On an omni wheel of 60 mm, this cover closes one row of five rollers and carries the drive hub. With z = 0 on the face where it meets its five-armed plate, M2 pan-head bolts pass at 24.5 mm radius, every 72° from 0°; between them lie steel pins of 2 x 24 mm, half in each part, tangent at 23 mm radius, with rollers 14 mm thick and 18.4 mm long; the plate has a central bore of 7.3 mm, and the hub seats at z = 6.75 with a 22 mm flange, a pilot 4.75 mm wide and 1 mm long, and three 2.2 mm thread-forming screws at 7.6 mm radius and 30°, 150° and 270°, which enter 6.4 mm. The wheel bears 3.6 N and 0.06 N m indoors; 8,000 covers a year.

The cover is a five-armed star, moulded in ABS and cored from the joint side to walls of about 1.8 mm in the middle, so that it cools more evenly. The arms stay solid around the pins and bolts.

Each roller turns in a window 18.8 mm long, which gives it 0.4 mm of end play. The window's floor follows the barrel. Half-round seats of 2.15 mm in the joint face hold the pins, so the bolts trap them and no pin needs its own fastening. The arms end at 29 mm radius, 1 mm inside the tread, and stay off the floor.

A 7 mm spigot enters the plate's bore and centres the two, since the bolt holes have 0.4 mm of play. Each bolt head lies in a pocket, with 2.8 mm of plastic under it.

For the hub there is a 5 mm recess, 1.2 mm deep, and three bosses with 1.75 mm pilot holes, each tied to the middle by a rib. At stall each screw takes only 60 / (3 x 7.6) = 2.6 N sideways. A low ring surrounds the flange.

The part in build123d (millimetres):

```python
"""Hub cover. The cover on the motor's side: a ring surrounds the hub's flange, and three bosses take its screws."""

from math import cos, hypot, radians, sin, tan
from build123d import *

WHEEL_D = 60
DRAFT = 1
WALL = 1.8
RIB_T, RIB_H = 1, 2.8
ROOT_R = 0.4
ARMS = 5
ARM_STEP = 360 / ARMS
ROLLER_D = 14
PIN_R = (WHEEL_D - ROLLER_D) / 2
PIN_D, PIN_L = 2, 24
HALF_T = 6.75  # a quarter of the wheel's 27
RIM_R, RIM_T, RIM_EDGE_R = 29, 2.6, 1
SHOULDER_R, SHOULDER_BLEND_R = 19.5, 8
WINDOW_W, WINDOW_FLOOR_R, WINDOW_CORNER, WINDOW_EDGE_R = 18.8, 15.2, 16.8, 0.5
WINDOW_WALL, NECK_R, NECK_W, ROOM_R = 1.7, 18.5, 1.8, 20.5  # coring
ROOM_H = HALF_T - WALL
PIN_SEAT_D, PIN_SEAT_L = PIN_D + 0.15, PIN_L + 0.4
BOLT_R = 24.5
BOLT_SEAT_Z = 2.8
M2_CLEAR, HEAD_POCKET_D = 2.4, 4.4
DIMPLE_D, DIMPLE_DEPTH = 5, 1.2
SPIGOT_D = 7
SPIGOT_BORE = 4.4
SPIGOT_L = 1.5
LEAD_IN = 0.3
BOSS_D = 4.6
BOSS_GAP = 0.3
PILOT_D = 1.75
FLANGE_D = 22
RING_D, RING_H, RING_PLAY = 25, 1.5, 0.4
HUB_SCREWS, HUB_SCREW_R, HUB_SCREW_ANGLE = 3, 7.6, 30  # the angle is the first screw's; the others follow 120° apart
UP = (Align.CENTER, Align.CENTER, Align.MIN)


def polar(radius, angle):
    return radius * cos(radians(angle)), radius * sin(radians(angle))


HUB_SCREW_ANGLES = [HUB_SCREW_ANGLE + k * 360 / HUB_SCREWS for k in range(HUB_SCREWS)]
HUB_SCREW_SPOTS = [polar(HUB_SCREW_R, angle) for angle in HUB_SCREW_ANGLES]


def roller_windows():
    """Five windows with straight ends, and floors that follow the barrels."""
    half = WINDOW_W / 2
    with BuildSketch() as window:
        with BuildLine():
            ThreePointArc((WINDOW_CORNER, half), (WINDOW_FLOOR_R, 0), (WINDOW_CORNER, -half))
            Polyline((WINDOW_CORNER, -half), (WHEEL_D, -half), (WHEEL_D, half), (WINDOW_CORNER, half))
        make_face()
    with BuildSketch() as windows:
        with PolarLocations(0, ARMS, start_angle=ARM_STEP / 2):
            add(window.sketch)
    return windows.sketch


def star_room():
    """The coring of a plate or cover, which leaves even walls and runs into the neck of each arm."""
    root, tip = Vector(NECK_R, NECK_W / 2), Vector(ROOM_R, NECK_W / 2)
    next_root, next_tip = (Vector(point.X, -point.Y).rotate(Axis.Z, ARM_STEP) for point in (root, tip))
    with BuildLine() as sector:
        Polyline((ROOM_R, -NECK_W / 2), tip, root)
        ThreePointArc(root, polar(WINDOW_FLOOR_R - WINDOW_WALL, ARM_STEP / 2), next_root)
        Line(next_root, next_tip)
    with BuildPart() as room:
        with BuildSketch():
            make_face([edge.rotate(Axis.Z, k * ARM_STEP) for k in range(ARMS) for edge in sector.edges()])
        extrude(amount=ROOM_H, dir=(0, 0, 1))
        fillet(room.edges().filter_by(Axis.Z), NECK_W / 3)
        draft(room.faces().sort_by(Axis.Z)[1:-1], Plane.XY, DRAFT)
    return room.part


def pin_seats():
    with BuildPart() as seats:
        with PolarLocations(PIN_R, ARMS, start_angle=ARM_STEP / 2):
            Cylinder(PIN_SEAT_D / 2, PIN_SEAT_L, rotation=(90, 0, 0))
    return seats.part


def star():
    """What plates and covers share. The face that closes on the pins lies on z = 0, and an arm points to +x."""
    windows, room, seats = roller_windows(), star_room(), pin_seats()
    with BuildPart() as arms:
        with BuildSketch():
            Circle(RIM_R + 1)
            add(windows, mode=Mode.SUBTRACT)
        extrude(amount=HALF_T + 1)
        draft(arms.faces().sort_by(Axis.Z)[1:-1], Plane.XY, DRAFT)
    with BuildPart() as half:
        with BuildSketch(Plane.XZ) as profile:
            Polygon((0, 0), (RIM_R, 0), (RIM_R - RIM_T * tan(radians(3 * DRAFT)), RIM_T), (SHOULDER_R, HALF_T), (0, HALF_T), align=None)
            fillet(profile.vertices().sort_by_distance((SHOULDER_R, HALF_T))[0], SHOULDER_BLEND_R)
            fillet(profile.vertices().sort_by_distance((RIM_R, RIM_T))[0], RIM_EDGE_R)
        revolve(axis=Axis.Z)
        add(arms.part, mode=Mode.INTERSECT)
        fillet(half.edges().filter_by(lambda e: e.center().Z > ROOM_H and hypot(e.center().X, e.center().Y) < NECK_R - WINDOW_EDGE_R), WINDOW_EDGE_R)
        add(room, mode=Mode.SUBTRACT)
        add(seats, mode=Mode.SUBTRACT)
        with PolarLocations(BOLT_R, ARMS):
            Cylinder(M2_CLEAR / 2, HALF_T, align=UP, mode=Mode.SUBTRACT)
    return half.part


def ribs(angles, reach):
    """Ribs that run out from the middle, under the face."""
    with BuildPart() as webs:
        for angle in angles:
            with BuildSketch(Plane.XY.offset(ROOM_H).rotated((0, 0, angle))):
                Rectangle(reach, RIB_T + 2 * RIB_H * tan(radians(DRAFT)), align=(Align.MIN, Align.CENTER))
            extrude(amount=-RIB_H, taper=DRAFT)
    return webs.part


def boss(diameter, end=BOSS_GAP):
    """A boss that hangs from the face down to z = end, where it has that diameter."""
    high = ROOM_H - end
    with BuildPart() as post:
        with Locations((0, 0, end)):
            Cone(diameter / 2, diameter / 2 + high * tan(radians(DRAFT)), high, align=UP)
    return post.part


def roots(part):
    """The edges where walls, ribs and bosses meet the back of the face."""
    return part.faces().filter_by(Plane.XY).filter_by_position(Axis.Z, ROOM_H - 0.1, ROOM_H + 0.1).edges()


def cover(*inside):
    half, spigot = star(), boss(SPIGOT_D, -SPIGOT_L)
    with BuildPart() as lid:
        add([half, spigot, *inside])
        fillet(roots(lid), ROOT_R)
        chamfer(lid.edges().group_by(Axis.Z)[0], LEAD_IN)
        with BuildSketch(Plane.XY.offset(-SPIGOT_L)):
            Circle(SPIGOT_BORE / 2)
        extrude(amount=SPIGOT_L + ROOM_H - DIMPLE_DEPTH, taper=DRAFT, mode=Mode.SUBTRACT)
        with BuildSketch(Plane.XY.offset(HALF_T)):
            Circle(DIMPLE_D / 2)
        extrude(amount=-DIMPLE_DEPTH, taper=DRAFT, mode=Mode.SUBTRACT)
        for level in (ROOM_H - DIMPLE_DEPTH, HALF_T - DIMPLE_DEPTH):
            fillet(lid.faces().filter_by(Plane.XY).sort_by_distance((0, 0, level))[0].edges(), ROOT_R)
        with PolarLocations(BOLT_R, ARMS), Locations((0, 0, BOLT_SEAT_Z)):
            Cone(HEAD_POCKET_D / 2, HEAD_POCKET_D / 2 + HALF_T * tan(radians(DRAFT)), HALF_T, align=UP, mode=Mode.SUBTRACT)
    return lid.part


lid = cover(ribs(HUB_SCREW_ANGLES, HUB_SCREW_R), *[Pos(*spot) * boss(BOSS_D) for spot in HUB_SCREW_SPOTS])
inside, lean = (FLANGE_D + RING_PLAY) / 2, RING_H * tan(radians(3 * DRAFT))
with BuildPart() as hub_cover:
    add(lid)
    with BuildSketch(Plane.XZ) as ring:
        Polygon((inside, HALF_T), (RING_D / 2, HALF_T), (RING_D / 2 - lean, HALF_T + RING_H), (inside + lean, HALF_T + RING_H), align=None)
        fillet(ring.vertices().group_by(Axis.Y)[-1], LEAD_IN)
    revolve(axis=Axis.Z)
    with Locations(*HUB_SCREW_SPOTS):
        Cylinder(PILOT_D / 2, HALF_T, align=UP, mode=Mode.SUBTRACT)

result = hub_cover.part
```
